Design the rim that dams the cable resin at the top of a thruster's stem. The datum is the top edge of the stem's steel tube, 50 mm outside and 48 mm in the bore.

Three 14 mm cables and one of 12 mm come up through the tube. Their outer sides reach 19.5 mm from the centre. Their sheaths begin 26 mm below the datum, and we want at least 30 mm of each sheath in the polyurethane, so the resin has to stand above the tube. It climbs each cable by about 2 mm as it sets.

The rim stays on for life. There is 12 mm of height above the datum. The tube's outside must stay clear, since a hull seal slides down over it. 300 a year.

Resin must stand at least 4 mm above the steel tube, so the rim rises 7 mm. With the resin 0.7 mm under the top, each sheath is held over 26 + 6.3 = 32.3 mm.

The rim is turned from PVC tube, which glues well to steel and doesn't corrode. A spigot 47.9 mm across and 4 mm long enters the tube with a 0.05 mm glue line a side; a 0.5 mm chamfer leads it in. The body is 50 mm outside, flush with the tube, so the hull seal passes over the joint.

The bore is 44.8 mm, which leaves 2.9 mm between the cables and the wall for resin to flow down. At the top the bore flares by 1.6 mm at 45 degrees, so the resin ends against a thin, even edge.

The model, in OpenSCAD:

```openscad
// Stem cap. The black rim that dams the stem's resin.

$fn = 180;

LEAD = 0.5;  // lead-in chamfers
BREAK = 0.3;  // broken edges
BOND = 0.05;  // glue line, a side
STEM_R = 25;
CAP_H = 7;
STEM_WALL = 1;
CAP_SPIGOT_L = 4;
CAP_BORE_R = 22.4;
CAP_RIM = 1;

spigot = STEM_R - STEM_WALL - BOND;
flare = STEM_R - CAP_RIM - CAP_BORE_R;

module cap() {
    rotate_extrude()
        polygon([
            [CAP_BORE_R, -CAP_SPIGOT_L],
            [spigot - LEAD, -CAP_SPIGOT_L],
            [spigot, -CAP_SPIGOT_L + LEAD],
            [spigot, 0],
            [STEM_R, 0],
            [STEM_R, CAP_H - BREAK],
            [STEM_R - BREAK, CAP_H],
            [CAP_BORE_R + flare, CAP_H],
            [CAP_BORE_R, CAP_H - flare]
        ]);
}

cap();
```
